A plunger pump on rubber mounts feeds a valve that is bolted down beside it. One line joins them. Datum: the pump's crank axis at the height of the plunger, -y forward, z up.

- Pump outlet: a twin-ferrule socket for 1/8 inch tube, its floor at (0, -95.1, 0), opening toward -y.
- Valve inlet: the same kind of socket, floor at (40, -97.1, 0), also opening toward -y.
- Each nut ends about 11 mm in front of its socket's floor.
- The pump rocks by a few tenths of a millimetre at up to 400 strokes a minute; the valve stands still.
- Oil at up to 675 bar, up to 0.75 mL/s.
- The line stays inside a glass sphere of 153 mm radius, centred at z = 51, and must never touch it.
- 80 a year.

Both sockets face forward, 40 mm apart, so a short U would join them. It would also be stiff, and the pump's rocking would work on the ferrules. I send the tube 31 mm forward, up 50 mm, across and down again, so the two upright legs can bend and twist.

The tube is 316, 3.175 mm outside with a 0.9 mm wall. At 675 bar the bore sees about 99 MPa of hoop stress, roughly half the yield of annealed 316. The 1.4 mm bore passes 0.75 mL/s at about 0.5 m/s.

Four bends of 10 mm radius, all square, need one bending tool. They leave at least 8 mm of straight tube beyond each nut. The loop's lower front corner on the valve's side comes closest to the glass and clears it by about 12 mm. Fatigue at the ferrules is to be proved by running the pump on its mounts.

The model, in build123d:

```python
"""Pump tube. Its loop gives as the pump rocks on its isolators."""

import math
from build123d import *

CASE_NOSE = -45
BLOCK_L = 38
CHECK_GAP = 1.5
CHECK_HEX = 7
TUBE_D = 3.175
TUBE_WALL = 0.9
TUBE_BEND = 10
TUBE_LOOP_Y = -126
TUBE_LOOP = 50
NIPPLE_L = 10
TUBE_DEPTH = 6.4
VALVE_AT = (40, -78)
VALVE_HALF = 14
VALVE_NECK = 1.5


def bent(corners, radius):
    """Straight runs and arcs through the corners, as (start, end) and (start, middle, end)."""
    corners, runs = [Vector(p) for p in corners], []
    here = corners[0]
    for before, corner, after in zip(corners, corners[1:], corners[2:]):
        a, b = (corner - before).normalized(), (after - corner).normalized()
        turn = math.radians(a.get_angle(b))
        if turn > 0.01:
            leg = radius * math.tan(turn / 2)
            middle = corner + (b - a).normalized() * radius * (1 / math.cos(turn / 2) - 1)
            runs += [(here, corner - a * leg), (corner - a * leg, middle, corner + b * leg)]
            here = corner + b * leg
    return [run for run in runs + [(here, corners[-1])] if (run[-1] - run[0]).length > 1e-6]


VALVE_PORT = VALVE_HALF + VALVE_NECK + NIPPLE_L
OUTLET_SOCKET_Y = CASE_NOSE - BLOCK_L - CHECK_GAP - CHECK_HEX - NIPPLE_L + TUBE_DEPTH
PUMP_TUBE = [(0, OUTLET_SOCKET_Y, 0), *[(x, TUBE_LOOP_Y, z) for x, z in ((0, 0), (0, TUBE_LOOP), (VALVE_AT[0], TUBE_LOOP), (VALVE_AT[0], 0))],
             (VALVE_AT[0], VALVE_AT[1] - VALVE_PORT + TUBE_DEPTH, 0)]
corners = PUMP_TUBE
radius = TUBE_BEND
d = TUBE_D
bore = TUBE_D - 2 * TUBE_WALL

with BuildPart() as pipe:
    with BuildLine() as way:
        for run in bent(corners, radius):
            Line(*run) if len(run) == 2 else ThreePointArc(*run)
    with BuildSketch(Plane(corners[0], z_dir=Vector(corners[1]) - Vector(corners[0]))):
        Circle(d / 2)
        if bore:
            Circle(bore / 2, mode=Mode.SUBTRACT)
    sweep(path=way.wire())

result = pipe.part
```
